A damper's rod ends in an eye that works in the fork of a prosthetic knee. Dimensions are from the pin's axis.

Neighbours:
- a PTFE-lined steel bush, 8 x 10 mm and 12 mm long, pressed into the eye;
- the aluminium fork, with a slot 12.3 mm wide whose floor is 8 mm from the axis;
- the rod, 8 mm, with an M5 stud 8 mm long and its shoulder 20 mm below the axis;
- the cylinder's wiper, which comes up to 21 mm below the axis at full bend.

The eye takes 7.4 kN of push and 1.5 kN of pull, and turns about 120° in the fork. Aluminium must not rub on aluminium. A spanner has to hold it while the far end of the rod is tightened. Weight matters, as it swings with the leg. Make 3,000 a year.

The fork leaves 8 mm round the pin, so the eye's radius is 7.5 mm, with 2.5 mm of metal round the bush. It is 11.4 mm wide, 0.3 mm short of the bush at each end, so only steel meets the fork.

Below, the eye runs out into a shank 11.4 mm square, blended with 6 mm radii. Its flats take an adjustable spanner, as 11.4 mm lies between the fixed sizes of 11 and 12 mm. The shank ends at 20 mm, clear of the wiper.

The rod's shoulder presses on about 23 mm² of the end face: 7.4 kN gives 325 MPa. That needs a strong alloy, and 7075-T6, at about 500 MPa yield, carries it at a third of steel's weight. The M5 thread is 10 mm deep for the 8 mm stud. The drill's point stops about 2 mm short of the bush's bore.

The side outline is milled from plate in one pass round, and the bush hole is bored in the same setting. Its mouths are chamfered by 0.4 mm for pressing.

The model, in CadQuery:

```python
"""Rod eye."""

import math
import cadquery as cq

EDGE = 0.4  # chamfer at the mouths of the bush hole
FORK_R = 7.5
BUSH_OD = 10
BUSH_L = 12
EYE_R, EYE_W, EYE_SHANK = FORK_R, BUSH_L - 0.6, 20  # only the bush's steel ends touch the fork
ROD_THREAD = 5
ROD_PITCH = 0.8
POINT = 0.5 / math.tan(math.radians(59))  # length of a drill's point, in diameters


def drilled(d, depth, thread, tapped):
    """A drilled hole going up from the origin, with the drill's point; a thread is drawn at its major diameter."""
    return (
        cq.Workplane("XZ")
        .polyline([
            (0, 0),
            (thread / 2, 0),
            (thread / 2, tapped),
            (d / 2, tapped),
            (d / 2, depth),
            (0, depth + POINT * d),
        ])
        .close()
        .revolve(360, (0, 0), (0, 1))
    )


EYE_HOLE, EYE_TAPPED = 11.5, 10

shank = cq.Workplane("XY").box(EYE_W, EYE_W, EYE_SHANK).translate((0, 0, -EYE_SHANK / 2))
bush_hole = cq.Workplane("YZ").circle(BUSH_OD / 2).extrude(EYE_W, both=True)
rod_hole = drilled(ROD_THREAD - ROD_PITCH, EYE_HOLE, ROD_THREAD, EYE_TAPPED)

eye = (
    cq.Workplane("YZ")
    .circle(EYE_R)
    .extrude(EYE_W / 2, both=True)
    .union(shank)
    .edges("|X")
    .edges(cq.selectors.BoxSelector((-EYE_W, -EYE_R, -EYE_R), (EYE_W, EYE_R, -1)))
    .fillet(6)
    .cut(bush_hole)
    .faces("<X or >X")
    .edges("%CIRCLE")
    .edges(cq.selectors.RadiusNthSelector(0))
    .chamfer(EDGE)
    .cut(rod_hole.translate((0, 0, -EYE_SHANK)))
)

result = eye
```
